The tongue of a C13 outlet: a C14 plug's skirt slides over it, and its blades enter it to reach the contacts. 240,000 a year.

Datum: middle of the outlet's face; x toward the earth pole, z outward.

- Outline to IEC 60320: 23 (y) × 15.8 (x), with the two corners on the earth side bevelled.
- Blades 4 (x) × 2 (y) at (2, 0) for earth and (-2, ±7) for the others.
- Contacts are centred on the blades. Each is 4.8 × 5.6 and 14 high, and stands on a rail at z = -20. They come in from behind.
- The outlet's polycarbonate floor is at z = -18.5, with a 0.7 deep recess to this outline and openings for the contacts.
- No open joint may remain between poles at 230 V.
- The plug stops on the face, with up to 60 N.

The core is moulded in PC V0, so that it can be ultrasonically welded to the polycarbonate floor. It pulls straight: slots from the front, pockets from behind.

Three pockets, 12.8 × 6, hold the contacts with 0.2 mm to spare on each side. The walls are 1 mm between poles and 1.5 outside. The outer pockets follow the bevelled corners. The face is 1.5 thick and takes the plug's push.

The slots are 4.5 × 2.4 at the back of the face and flare at 8° toward the front, which guides a blade in.

An energy director, 0.6 wide and 0.3 high, runs right round each pocket. Once melted, it seals every pole from the next. The body is 18.9 high and is drawn standing on the director; it settles 0.3 in welding. The outline is full size at the foot and narrows by 0.5° toward the face.

The model, in CadQuery:

```python
"""C13 core. The origin lies 4 mm behind the middle of the outlet's face, so that the face is at z = 4."""

from math import sqrt
import cadquery as cq

MODULE_H = 4
SKIN, THIN, DRAFT, WELL_DEPTH = 1.5, 1, 0.5, 18.5
CEILING, FLOOR = MODULE_H - SKIN, MODULE_H - WELL_DEPTH
C13_CORE = (15.8, 23, 4.6, 3)
POLE_PITCH = 7
C14_BLADES = ((-2, POLE_PITCH), (2, 0), (-2, -POLE_PITCH))  # IEC 60320 C14: 14 apart, earth 4 off
C14_SLOT = (4.4, 2.3, 0.3)
POCKET_W = POLE_PITCH - THIN
SEAT = FLOOR - 0.7
DIRECTOR_W, DIRECTOR_H, DIRECTOR_FLANK = 0.6, 0.3, 30  # energy director, drawn before it melts and the core settles
CORE_FOOT = SEAT + DIRECTOR_H


def rounded(corners):
    """A sketch through (x, y, radius) corners."""
    points = [(x, y) for x, y, r in corners]
    outline = cq.Sketch().polygon([*points, points[0]])
    for x, y, r in corners:
        outline = outline.reset().vertices(cq.selectors.NearestToPointSelector((x, y, 0))).fillet(r)
    return outline.reset()


def symmetric(half):
    """A sketch through these corners on the +y side, left to right, and their mirror images."""
    return rounded([(x, -y, r) for x, y, r in half] + half[::-1])


def drafted(outline, z0, z1, angle=DRAFT):
    """A prism of an outline, full size at z0, narrowing toward z1."""
    return cq.Workplane("XY", origin=(0, 0, z0)).placeSketch(outline).extrude(z1 - z0, taper=angle)


def oblong(along, across, r):
    return symmetric([(side * along / 2, across / 2, r) for side in (-1, 1)])


def c13_outline(along, across, bevel, r):
    """Two corners round, and the two by the earth pole bevelled."""
    x, y = along / 2, across / 2
    return symmetric([(-x, y, r), (x - bevel, y, r / 2), (x, y - bevel, r / 2)])


def c13_pockets(grow=0):
    """The outlines of the contacts' pockets. Those of line and neutral follow the core's."""
    x, y = C13_CORE[0] / 2 - SKIN + grow, POCKET_W / 2 + grow
    cut = C13_CORE[2] - 1 + grow * (2 - sqrt(2))
    r = 0.8 + grow
    corners = [(-x, -y, r), (x, -y, r), (x, y - cut, r), (x - cut, y, r), (-x, y, 1.5 + grow)]
    return [
        oblong(2 * x, 2 * y, r),
        *[rounded([(u, side * (v + POLE_PITCH), r) for u, v, r in corners[::side]]) for side in (1, -1)],
    ]


core = drafted(c13_outline(*C13_CORE), CORE_FOOT, MODULE_H).faces(">Z").edges().fillet(0.5)

for room in c13_pockets((THIN + DIRECTOR_W) / 2):
    core = core.union(drafted(room, CORE_FOOT, SEAT, DIRECTOR_FLANK))
for room in c13_pockets((THIN - DIRECTOR_W) / 2):
    core = core.cut(drafted(room, CORE_FOOT, SEAT, -DIRECTOR_FLANK))

for pocket in c13_pockets():
    core = core.cut(drafted(pocket, CORE_FOOT, CEILING).faces(">Z").edges().fillet(0.25))

slot = drafted(oblong(*C14_SLOT), CEILING - 0.5, MODULE_H, -8)
for x, y in C14_BLADES:
    core = core.cut(slot.translate((x, y, 0)))

result = core
```
